An action camera of 150 g rides on top of a quadcopter's nose. This part joins it to the top plate. Datum: the plate's upper face, with x to starboard and y to the nose from the board stack's centre.

- M3 screws go down through the 2 mm plate into threaded posts at (±16.5, 66.5) and (±10, 32).
- Two tabs stand 0.9 mm out of the plate, x 10 to 12.5 on each side, y 58.5 to 65.5, and should locate the part.
- The camera has two fingers, 3 mm thick and 3.2 mm apart, with round ends 15 mm across. An M5 thumb screw clamps them from port, with no spanner to starboard.
- It must tilt up 35°.
- The plate ends at y 70, a battery pad begins at y 25, and height is limited to 25 mm.
- The camera pulls with 7 N at full throttle. Parked vehicles reach 60 °C.
- 3,000 a year, with at most 500 euros for tooling.

500 euros buys no injection mould with side cores, so I print the mount. PETG stands 60 °C, where PLA softens.

It prints on its base without support, which puts the layers across the prongs, their weak direction. So the prongs must hardly bend: lands 0.1 mm high round the bore narrow each 3.3 mm gap to 3.1 mm for the 3 mm fingers, and the thumb screw closes only that last 0.1 mm.

Behind the bore the floor of each gap rises at 45° into a bevelled buttress, so the fingers can lean back past 35°. The buttress also stiffens the prongs.

A thin M5 nut is pressed hot into a hexagon pocket, 0.25 mm tight, in the starboard prong. To port, the knob's seat has a sloping wall that prints cleanly.

The base is 2.5 mm thick, with two sockets 1.2 mm deep for the tabs and shallow seats for the screw heads. Creep round the nut at 60 °C is to be tested.

The part in CadQuery (millimetres):

```python
"""Action mount. Printed on its base. Three flat-topped prongs run back into a bevelled buttress."""

import math
import cadquery as cq

M3_CLEAR = 3.2
M5_CLEAR = 5.3
NUT_AF = 8
BAY_H = 20
SIDE_T = 2.5
SHEET_TOLERANCE = 0.2  # on the thickness of the sheet that the tabs are cut from
NOSE_POST = (16.5, 66.5)
FRONT_POST = (10, 32)
NOSE_X, NOSE_Y = 20, 70
EAR_Y = 62.5
NECK_Y = 56.5
CAGE_W = BAY_H  # between the two tabs
TAB_Y = 62
TAB_L = 7
TAB_PLAY = 0.3
TAB_SOCKET = 1.2  # the upper tabs pass the top plate, and locate the action mount by sockets this deep
MOUNT_T, MOUNT_X, MOUNT_EDGE = 2.5, 13.5, 0.4
MOUNT_TAIL = [(MOUNT_X, 26.5, 4), (7, 26.5, 3), (4, 29, 3)]  # the base is notched between its rear screws
SCREW_SEAT_D, SCREW_SEAT_DEPTH = 6, 0.5
PRONGS_W, MIDDLE_PRONG, PRONG_GAP = 17, 2.9, 3.3
LAND_D, LAND_H = 9.6, 0.1  # clamping lands round the bore, on both faces of each gap, so that the stiff prongs hardly bend
PIVOT_Y, PIVOT_H, FINGER_ROOM = 62, 10.3, 7.8
FINGER_TILT = 45  # the back of each gap leans this far, so that the camera tilts up for forward flight
PRONG_H, PRONG_HEEL_Y = 16, 46  # each prong's back slopes toward its heel, inside the buttress
PRONG_CROWN = [(67.4, 12.7, 2), (63.8, PRONG_H, 1.5), (58.5, PRONG_H, 1.5)]  # shoulder and flat top, in y and height
BUTTRESS_TOP, BUTTRESS_END = (53.5, 11), (33.5, 5.7)  # its back falls from behind the prongs to its end
BUTTRESS_CORNER_Y, BUTTRESS_END_W, BUTTRESS_BEVEL = 40.5, 7, 2.3
KNOB_SEAT_D, KNOB_SEAT_DEPTH, KNOB_SEAT_SLOPE = 10.6, 0.8, 40
NUT_DEPTH, NUT_GRIP = 2.2, 0.25  # the nut's pocket in the starboard prong, and how tight it is across the flats


def pairs(*points):
    """Starboard points, each with its twin to port."""
    return [(side * x, y) for x, y in points for side in (1, -1)]


def both_sides(half):
    """A symmetric outline from its starboard corners."""
    return half + [(-x, y, r) for x, y, r in reversed(half) if x]


def rounded(corners):
    """The face within corners (x, y, radius)."""
    outline = cq.Sketch().polygon([(x, y) for x, y, _ in corners + corners[:1]])
    for x, y, r in corners:
        if r:
            outline = outline.vertices(cq.NearestToPointSelector((x, y, 0))).fillet(r).reset()
    return outline


EAR = [(NOSE_X, NOSE_Y, 3), (NOSE_X, EAR_Y, 3)]

pivot, half = (PIVOT_Y, PIVOT_H), PRONGS_W / 2
toe, outer_prong = NOSE_Y - MOUNT_EDGE, half - MIDDLE_PRONG / 2 - PRONG_GAP
fall = (BUTTRESS_TOP[1] - BUTTRESS_END[1]) / (BUTTRESS_TOP[0] - BUTTRESS_END[0])
profile = [(toe, 0, 0), (toe, MOUNT_T, 0), *PRONG_CROWN, (PRONG_HEEL_Y, MOUNT_T, 0), (PRONG_HEEL_Y, 0, 0)]

# buttress, with room for the camera's two fingers to lean back
buttress_side = (
    cq.Workplane("YZ")
    .polyline([
        (BUTTRESS_END[0], 0),
        (PIVOT_Y, 0),
        (PIVOT_Y, BUTTRESS_END[1] + fall * (PIVOT_Y - BUTTRESS_END[0])),
        BUTTRESS_END,
    ])
    .close()
    .extrude(half, both=True)
)
mount = (
    cq.Workplane("XY")
    .placeSketch(rounded(both_sides([
        (half, PIVOT_Y, 0), (half, BUTTRESS_CORNER_Y, 0), (BUTTRESS_END_W / 2, BUTTRESS_END[0], 0),
    ])))
    .extrude(PRONG_H)
    .intersect(buttress_side)
    .faces(">Z").edges("not >Y").chamfer(BUTTRESS_BEVEL)
)
finger = (
    cq.Workplane("YZ")
    .moveTo(-FINGER_ROOM, PRONG_H)
    .lineTo(-FINGER_ROOM, 0)
    .threePointArc((0, -FINGER_ROOM), (FINGER_ROOM, 0))
    .lineTo(FINGER_ROOM, PRONG_H)
    .close()
    .extrude(PRONG_GAP / 2, both=True)
    .rotate((0, 0, 0), (1, 0, 0), FINGER_TILT)
)
for side in (1, -1):
    mount = mount.cut(finger.translate((side * (MIDDLE_PRONG + PRONG_GAP) / 2, *pivot)))

# three prongs
for x, thickness in ((-half, outer_prong), (-MIDDLE_PRONG / 2, MIDDLE_PRONG), (half - outer_prong, outer_prong)):
    prong = (
        cq.Workplane("YZ", origin=(x, 0, 0))
        .placeSketch(rounded(profile))
        .extrude(thickness)
        .faces("<X or >X").edges().filter(lambda e: e.Center().z > MOUNT_T)
        .chamfer(MOUNT_EDGE)
    )
    mount = mount.union(prong)

# lands that grip the camera's fingers
land = cq.Workplane("YZ").circle(LAND_D / 2).extrude(LAND_H / 2, both=True)
for x, _ in pairs(((MIDDLE_PRONG + LAND_H) / 2, 0), (half - outer_prong - LAND_H / 2, 0)):
    mount = mount.union(land.translate((x, *pivot)))

# base
base = (
    cq.Workplane("XY")
    .placeSketch(rounded(both_sides(EAR + [(MOUNT_X, NECK_Y, 3)] + MOUNT_TAIL)))
    .extrude(MOUNT_T)
    .faces(">Z").edges().chamfer(MOUNT_EDGE)
)
mount = (
    mount.union(base)
    .copyWorkplane(cq.Workplane("XY", origin=(0, 0, MOUNT_T)))
    .pushPoints(pairs(NOSE_POST, FRONT_POST))
    .cboreHole(M3_CLEAR, SCREW_SEAT_D, SCREW_SEAT_DEPTH)
)

# sockets for the two tabs, with room outboard for a thick sheet
sockets = (
    cq.Workplane("XY")
    .pushPoints(pairs(((CAGE_W + SIDE_T + SHEET_TOLERANCE) / 2, TAB_Y)))
    .rect(SIDE_T + SHEET_TOLERANCE + TAB_PLAY, TAB_L + TAB_PLAY)
    .extrude(TAB_SOCKET)
)
mount = mount.cut(sockets)

# thumb screw: its bore, its seat to port, whose wall slopes so that it prints, and the nut's pocket to starboard
bore = cq.Workplane("YZ", origin=(0, *pivot)).circle(M5_CLEAR / 2).extrude(half, both=True)
knob_seat = (
    cq.Workplane("YZ", origin=(-half, *pivot))
    .circle(KNOB_SEAT_D / 2)
    .extrude(KNOB_SEAT_DEPTH, taper=KNOB_SEAT_SLOPE)
)
nut_pocket = (
    cq.Workplane("YZ", origin=(half, *pivot))
    .polygon(6, (NUT_AF - NUT_GRIP) / math.cos(math.pi / 6))
    .extrude(-NUT_DEPTH)
)
mount = mount.cut(bore).cut(knob_seat).cut(nut_pocket)

result = mount
```
